Upright side plate of a welded reel arm, with the reel's spindle at its top. All sizes are from the spindle's axis.

The plate closes one side of a rim of 3 mm flat bar, whose outer faces are 45.5 mm to each side and run over the top in a half circle. It is welded to the rim, and butt-welded to a lower plate 256 mm below the axis. The rim reaches 14.3 mm back from the plate. A 1.5 mm sheet, let in flush with the rim's rear edge, closes the box; it has a 22 mm hole behind the spindle and an 8 mm hole behind each of the housing's screws.

A bearing housing, 50 mm in diameter, stands on the plate's front, with two M4 threads 19 mm to the left and right. Its rear bearing lies flush with that face: outer ring 28 mm, turning inner ring 17.1 mm. The spindle's end and a circlip that sweeps 19.9 mm stand up to 4 mm behind that face. The outer ring must not creep out backwards.

Reel: 3 kg, centred 125 mm in front. Someone may push the spindle endways with 50 N. 120 a year.

The centre hole decides how the bearing is kept. At 22 mm it clears the inner ring and the circlip, yet covers the outer ring by 3 mm all round. The plate thus holds the bearing in, and no cover is needed.

Two 4.5 mm holes at ±19 mm take the housing's screws from behind.

The plate is 3.04 mm S235, laser-cut flat and ready to weld. It is 88 mm wide with a 44 mm round top, so it covers half of the rim's 3 mm edge and leaves a step for the weld. It runs straight down to the butt seam, 300 mm in all.

The endways push gives 50 × 256 = 12.8 N m at the seam. If this plate and the rest of the box share it across about 15 mm of depth, the plate sees 850 N, or 3 MPa.

CAD program (build123d, mm):

```python
"""Supply leg. Butt-welded on the arm; the rim runs on across the seam.

The origin is the machine's, with z up: the spindle's axis runs along y at x = -766, z = 402, and the plate's front, at y = -92, faces +y.
"""

from math import acos, sin, tan
from typing import NamedTuple
from build123d import *

PX = (1, 0, 0)
PY = (0, 1, 0)
DOWN = (0, 0, -1)
CUT = Mode.SUBTRACT
HOME = Location()
CAP = "ISO4762"
SUNK = "ISO10642"
CLEAR = {3: 3.4, 4: 4.5, 5: 5.5, 6: 6.6}
COUNTERBORE = {3: 6, 4: 8, 5: 10, 6: 11}


def seat(at, way, across=None):
    """A frame at a point, with its z along way."""
    return Plane(at, x_dir=across or (PY if abs(way[0]) > 0.999 else Vector(PX) - Vector(way) * way[0]), z_dir=way).location


def about(middle, size):
    return middle - size / 2, middle + size / 2


class Screws(NamedTuple):
    """A set of like screws. Each seat lies under a head, with its z pointing away from the work."""
    kind: str
    d: int
    length: int
    seats: list

    def on(self, *frames):
        return self._replace(seats=[f * s for f in frames for s in self.seats])

    def pair(self, frames):
        rear = [seat((s.position.X, -s.position.Y, s.position.Z), ((w := s.z_axis.direction).X, -w.Y, w.Z)) for s in self.seats]
        return self._replace(seats=[frames[0] * s for s in rear] + [frames[1] * s for s in self.seats])

    def side(self, k):
        half = len(self.seats) // 2
        return self._replace(seats=self.seats[k * half:(k + 1) * half])


def screws(kind, d, length, way, *points):
    return Screws(kind, d, length, [seat(p, way) for p in points])


PLATE = 3.04
BODY_X = 371.5
SUPPLY_X, SUPPLY_Z, SUPPLY_Y = -766, 402, -92
SUPPLY_AT = seat((SUPPLY_X, 0, SUPPLY_Z), PY)
SUPPLY_ARM_Z = (30.5, 133)
SUPPLY_LEG = 45.5
SUPPLY_RIM_T = 3
SUPPLY_HEEL, SUPPLY_THROAT, SUPPLY_WEB_Y = 25, 13, (SUPPLY_Y - PLATE, SUPPLY_Y)
SUPPLY_SEAM_Z, WELD_STEP = SUPPLY_ARM_Z[1] + SUPPLY_THROAT, SUPPLY_RIM_T / 2  # the web covers half of the rim, and the weld rounds the step
SUPPLY_EYE_D = 22
SUPPLY_HOUSING_SCREWS = screws(CAP, 4, 12, DOWN, (-19, 0, SUPPLY_Y - PLATE), (19, 0, SUPPLY_Y - PLATE))


def profile(plane, corners):
    """A closed sketch through corners (u, v) or (u, v, radius)."""
    points, runs = [Vector(c[0], c[1]) for c in corners], []
    for k, (p, corner) in enumerate(zip(points, corners)):
        if len(corner) == 2:
            runs.append((p, None, p))
            continue
        a, b = (points[k - 1] - p).normalized(), (points[(k + 1) % len(points)] - p).normalized()
        half, r = acos(a.dot(b)) / 2, corner[2]
        runs.append((p + a * (r / tan(half)), p + (a + b).normalized() * (r / sin(half) - r), p + b * (r / tan(half))))
    with BuildSketch(plane) as sketch:
        with BuildLine():
            for (start, middle, end), following in zip(runs, runs[1:] + runs[:1]):
                if middle is not None:
                    ThreePointArc(start, middle, end)
                if (following[0] - end).length > 1e-6:
                    Line(end, following[0])
        make_face()
    return sketch.sketch


def prism(axis, corners, span, mode=Mode.ADD):
    """A profile extruded along "x" (corners in y, z), "y" (x, z) or "z" (x, y)."""
    low, high = sorted(span)
    plane = {"x": Plane.YZ.offset(low), "y": Plane.XZ.offset(-high), "z": Plane.XY.offset(low)}[axis]
    extrude(profile(plane, corners), amount=high - low, dir=plane.z_dir, mode=mode)


def boss(d, span, *places, mode=Mode.ADD):
    with Locations(*[p * Pos(0, 0, sum(span) / 2) for p in places or [HOME]]):
        Cylinder(d / 2, abs(span[1] - span[0]), mode=mode)


def bore(d, span, *places):
    boss(d, span, *places, mode=CUT)


def clearance(s, grip, sunk=0):
    """Clearance holes, grip deep under the heads; sunk is the depth of a counterbore."""
    bore(CLEAR[s.d], (-grip, 0), *s.seats)
    if sunk:
        bore(COUNTERBORE[s.d], (0, sunk), *s.seats)
    if s.kind == SUNK:
        with Locations(*s.seats):
            Cone(s.d / 2, 1.12 * s.d, 0.62 * s.d, align=(Align.CENTER, Align.CENTER, Align.MAX), mode=CUT)


def supply_outline(inset=0):
    """The arm's edge in x and z, clockwise from the root's foot, with the radius of each corner."""
    root, z0, z1, crown = -BODY_X - PLATE, SUPPLY_ARM_Z[0] + inset, SUPPLY_ARM_Z[1] - inset, SUPPLY_LEG - inset
    (x0, x1), top = about(SUPPLY_X, 2 * crown), SUPPLY_Z + crown
    return [(root, z0), (x0, z0, SUPPLY_HEEL - inset), (x0, top, crown), (x1, top, crown), (x1, z1, SUPPLY_THROAT + inset), (root, z1)]


with BuildPart() as part:
    prism("y", supply_outline(WELD_STEP), SUPPLY_WEB_Y)
    split(bisect_by=Plane.XY.offset(SUPPLY_SEAM_Z), keep=Keep.TOP)
    bore(SUPPLY_EYE_D, SUPPLY_WEB_Y, SUPPLY_AT)
    clearance(SUPPLY_HOUSING_SCREWS.on(SUPPLY_AT), PLATE)

result = part.part
```
